Under each side of a large printer, toothed belts that lift the bed run inside the open base, and they need a cover against hands and dirt from below that a fitter can take off to reach them. It goes against the undersides of two steel rails, 40 mm wide with 307 mm between their middle lines, in the 1276 mm between the front and rear tubes; the rails have M5 threads 340 mm each way from the middle of their length, 11 mm inward of the inner rail's middle line and 11 mm inward of the outer one's. Panel bosses of 12 mm stand down from the outer rail 9 mm outside its middle line, the belt drive stays 36.5 mm above the rails' undersides and reaches 611 mm each way from the middle of their length, and the cover bears only its own weight. Yearly need: 300.

Nothing touches this cover and the belt drive stays 36.5 mm above it, so a flat 1 mm sheet of DC01 is enough, laser-cut with no bends. It weighs 0.328 x 1.268 x 7.85 = 3.3 kg, which four M5 screws carry easily and one fitter can hold while undoing them.

At 328 mm wide it covers the whole inner rail but only 19 mm of the outer one. There it stops 4 mm short of the panel bosses, which would otherwise hold it off the rail. It is 1268 mm long and ends 4 mm short of the front and rear tubes. A 1216 mm sheet would be too short: the belts' pulleys would reach 3 mm past each end, and fingers could get at them through 30 mm gaps. The ends lie over the printer's castors, so the fitter slides the unscrewed sheet 140 mm toward the printer's middle before lowering it.

The four 5.5 mm holes match the rails' threads. As the screws stand 340 mm from the middle, the ends overhang by 294 mm, and their weight reduces the sag between the screws. Any sag is away from the belts. The ends hang about 4 mm, which leaves openings of under 6 mm at the tubes, too narrow for a finger. The sheet is powder-coated, with 5 mm corner radii.

The part in CadQuery (millimetres):

```python
"""Belt guard, about the middle of the sheet: its underside lies on z = 0, and the outer rail is toward +x. The x values in the constants run from the printer's middle."""

import cadquery as cq

WIDTH = 1600
SIDE = WIDTH / 2
T, THIN = 1.5, 1  # sheet thicknesses; this cover is THIN
CLEAR = {3: 3.4, 4: 4.5, 5: 5.5, 6: 6.6}  # clearance holes, ISO 273 medium
TUBE = 40
FRAME_X = SIDE - 2 * T
TUBE_X = FRAME_X - TUBE / 2
JOIST_X = 470
GUARD_X, GUARD_Y, GUARD_SCREWS, GUARD_OFFSET = (448, 776), 634, (-340, 340), 11

GUARD_HOLES = [(x - GUARD_OFFSET, y) for x in (JOIST_X, TUBE_X) for y in GUARD_SCREWS]

middle = sum(GUARD_X) / 2

result = (
    cq.Workplane("XY")
    .rect(GUARD_X[1] - GUARD_X[0], 2 * GUARD_Y)
    .extrude(THIN)
    .edges("|Z")
    .fillet(5)
    .faces(">Z")
    .workplane(origin=(0, 0, 0))
    .pushPoints([(x - middle, y) for x, y in GUARD_HOLES])
    .hole(CLEAR[5])
)
```
